Two fixed gear pins in our servo need a guide for their upper ends in the aluminium top case. One design should serve both; that makes 10,000 a year.

Measure from the face that looks down at the gear. The case's ceiling is 0.2 mm above it. From there a reamed seat of 3.6 mm runs up for 1.4 mm, and a 3.5 mm hole for another 0.5 mm. The pin is hardened, 2.005 mm across, and reaches up to 1.95 mm. It already stands in the lower case when the top case is lowered over both pins, so it must slide in.

The gear's end face, about 5 mm across, turns 0.15 mm below and may rise against your part. The worse of the two pins pushes sideways with about 170 N at stall. There is grease on the pins.

A gear that rises should rub on brass and not on the anodised case, so the bush has a flange 0.2 mm thick and 4.6 mm across. The flange also stops it at the right depth when it is pressed in.

The body is 1.4 mm long and 3.63 mm across, 0.03 mm tight in its seat, with a 0.3 mm chamfer to start it. The bore goes right through, since the pin stands out above.

I make the bore 2.03 mm. Pressing closes it by about 0.01 mm, and the rest lets two pins enter together. A 0.3 mm lead-in at the flange helps them find it. The load bears on the remaining 1.3 mm: 170 / (2 × 1.3) = 65 MPa, on a pin that doesn't need to turn.

Free-cutting brass, turned and reamed from bar in one go, keeps bore and body concentric.

The part in FreeCAD (millimetres):

```python
"""Top bush."""

import FreeCAD as App
import Part
from FreeCAD import Vector

PRESS = 0.03
LEAD_IN = 0.3
PIN_D = 2  # nominal diameter of the gear pins
BUSH_L, BUSH_FLANGE, BUSH_RIM = 1.4, 0.2, 0.5
TOP_BUSH_D = 3.6
TOP_PIN_PLAY = 0.03  # pressing the bush in takes a third of it


def rim(part, z, d, y=0):
    """The circular edge of diameter d at height z, round the axis at y."""
    circles = [e for e in part.Edges if isinstance(e.Curve, Part.Circle)]
    return [e for e in circles if abs(e.Curve.Radius - d / 2) < 1e-4 and (e.Curve.Center - Vector(0, y, z)).Length < 1e-4]


d = TOP_BUSH_D
bore = PIN_D + TOP_PIN_PLAY

top = BUSH_FLANGE + BUSH_L
part = Part.makeCylinder(d / 2 + BUSH_RIM, BUSH_FLANGE)
part = part.fuse(Part.makeCylinder((d + PRESS) / 2, top)).removeSplitter()
part = part.makeChamfer(LEAD_IN, rim(part, top, d + PRESS))
part = part.cut(Part.makeCylinder(bore / 2, top))
part = part.makeChamfer(LEAD_IN, rim(part, 0, bore))

result = part
Part.show(result)
```
